Job: stiffen a welding table's 25 mm top plate across its width, at three places per table (900 a year). Measure from the middle of the rib's upper edge, which touches the plate's underside.

The table's sides stand 950 mm apart and reach 175 mm down. In the upper corners 6 mm fillet welds must be cleared. The plate has holes over the rib every 100 mm from -400 to 400. Each side has a hole opposite the rib's end, 75 mm down. Clamping bolts come through all of these, up to 31 mm across and 30 mm long.

At the middle a lengthwise rib, 12.7 thick, crosses. It is lowered in later from the open underside, and its own slot reaches 95.4 mm down from the plate. A load of 1600 kg may stand at the middle of the top.

A flat web welded between the sides is enough, so I laser cut it from 12.7 mm S355, 950 x 150. No edge needs machining.

Every bolt gets a round-ended relief, 44 wide and 40 deep: nine along the plate and one at each end. A 31 mm tip still has its 30 mm of depth near the rounded corners. The upper corners are cut off by 12 mm to pass the fillets.

Because the other rib comes from below, my slot opens downward. It starts 94.6 mm under the plate and is 13.5 wide, which leaves 0.8 mm of play in both directions for fitting before welding.

That leaves 54.6 mm of web at the middle, the weakest place. If this rib took the whole load, the moment of 3.73 kNm over the 80 mm to the plate's mid-plane would pull 47 kN through 693 mm², or 67 MPa.

The part in OpenSCAD (millimetres):

```openscad
// Cross rib.

$fn = 96;

WIDTH = 1000;
DEPTH = 200;
PLATE = 25;  // plate and aprons: the grip of a system 28 clamping bolt
GRID = 100;
RIB_T = 12.7;
RIB_H = 150;
RELIEF_W = 44;  // room for a clamping bolt's tip
RELIEF_DEPTH = 40;
LAP_AT = 95;  // the ribs' half-lap slots meet this far under the plate
FIT_UP = 0.8;  // play of a cut piece that is pushed to one side and welded
SNIPE = 12;  // rib corners clear the aprons' fillet welds

// Centred places at the grid's pitch.
function row(count) = [for (i = [0 : count - 1]) (i - (count - 1) / 2) * GRID];

side = WIDTH;
laps = [0];
lap_y = -RIB_H;

length = side - 2 * PLATE;

// Slot along x, centred, with its overall length and width.
module slot(l, w) {
    hull()
        for (x = [-1, 1] * (l - w) / 2)
            translate([x, 0]) circle(d = w);
}

module outline() {
    difference() {
        polygon([
            [-length / 2, -RIB_H],
            [length / 2, -RIB_H],
            [length / 2, -SNIPE],
            [length / 2 - SNIPE, 0],
            [-length / 2 + SNIPE, 0],
            [-length / 2, -SNIPE]
        ]);
        for (x = row(floor(side / GRID) - 1))
            translate([x, 0]) rotate(90) slot(2 * RELIEF_DEPTH, RELIEF_W);
        for (x = [-length / 2, length / 2])
            translate([x, PLATE - DEPTH / 2]) slot(2 * RELIEF_DEPTH, RELIEF_W);
        for (x = laps)
            translate([x + FIT_UP / 2, lap_y])
                square([RIB_T + FIT_UP, 2 * abs(LAP_AT + lap_y) + FIT_UP], center = true);
    }
}

linear_extrude(height = RIB_T, center = true) outline();
```
